- Closes the round opening through which the elbow motor of a robot arm is fitted.
- Housing: a milled rim about 163 mm across with a 138 mm H7 bore, 18 mm deep. Four M4 threads lie on a 149 mm circle.
- The rim has four notches, open to the bore, that reach 75.5 mm from the centre. They must be covered.
- The motor's encoder, 64 mm across, stands 8 mm out of the rim on the same centre.
- The cap swings with the arm past machines and people, so nothing on it may catch.
- Coolant mist outside, IP54; sealing compound may be used.
- It comes off for each motor service.
- Yearly need: 300.

Everything here is round apart from four screws, so the cap is turned from a sawn disc of 6061, and the screw holes are drilled on the mill. At 300 a year that needs no tooling.

It is 162 mm across, just inside the rim, so its flat ring covers the notches with 5 mm to spare. The cap stands 14 mm high with a 3 mm crown. That leaves 11 mm inside, 3 mm over the encoder.

A spigot 7 mm long enters the 138 mm bore with 0.1 mm of play. It centres the cap while the screws go in, and still lifts off by hand.

The ring is solid between 132 and 162 mm, which gives the M4 heads a firm seat. They sit in counterbores 5 mm deep, 1 mm below the surface, and the outer edge has a 1.5 mm chamfer, so nothing catches.

The model, in OpenSCAD:

```openscad
// Elbow cap.

$fn = 192;
eps = 0.01;

CLEARANCE = 4.5;  // M4
COUNTERBORE = 8;
LEAD_IN = 0.5;  // chamfer at every seat and spigot

CAP_OPENING = 138;
CAP_D = 162;
CAP_H = 14;
CAP_WALL = 3;
CAP_SPIGOT = 7;
CAP_BOLTS_PCD = 149;
CAP_BOLTS_SUNK = 5;

// The two points of a lead-in at the end z of a round that lies toward way.
function spigot(d, z, way, size = LEAD_IN) = [[d / 2 - size, z], [d / 2, z + way * size]];

CAP_ROOM = CAP_OPENING - 2 * CAP_WALL;
ELBOW_CAP = [
    [0, CAP_H - CAP_WALL],
    [CAP_ROOM / 2, CAP_H - CAP_WALL],
    [CAP_ROOM / 2, -CAP_SPIGOT],
    each spigot(CAP_OPENING - 0.1, -CAP_SPIGOT, 1),
    [CAP_OPENING / 2 - 0.05, 0],
    [CAP_D / 2, 0],
    [CAP_D / 2, CAP_H - 1.5],
    [CAP_D / 2 - 1.5, CAP_H],
    [0, CAP_H]
];

module ring(pcd, count, first = 0) {
    for (k = [0 : count - 1])
        rotate([0, 0, first + 360 * k / count])
            translate([pcd / 2, 0, 0])
                children();
}

module bolt_clearance() {
    translate([0, 0, -eps])
        cylinder(h = CAP_H + 2 * eps, d = CLEARANCE);
    translate([0, 0, CAP_H - CAP_BOLTS_SUNK])
        cylinder(h = CAP_BOLTS_SUNK + eps, d = COUNTERBORE);
}

difference() {
    rotate_extrude()
        polygon(ELBOW_CAP);
    ring(CAP_BOLTS_PCD, 4, 45)
        bolt_clearance();
}
```
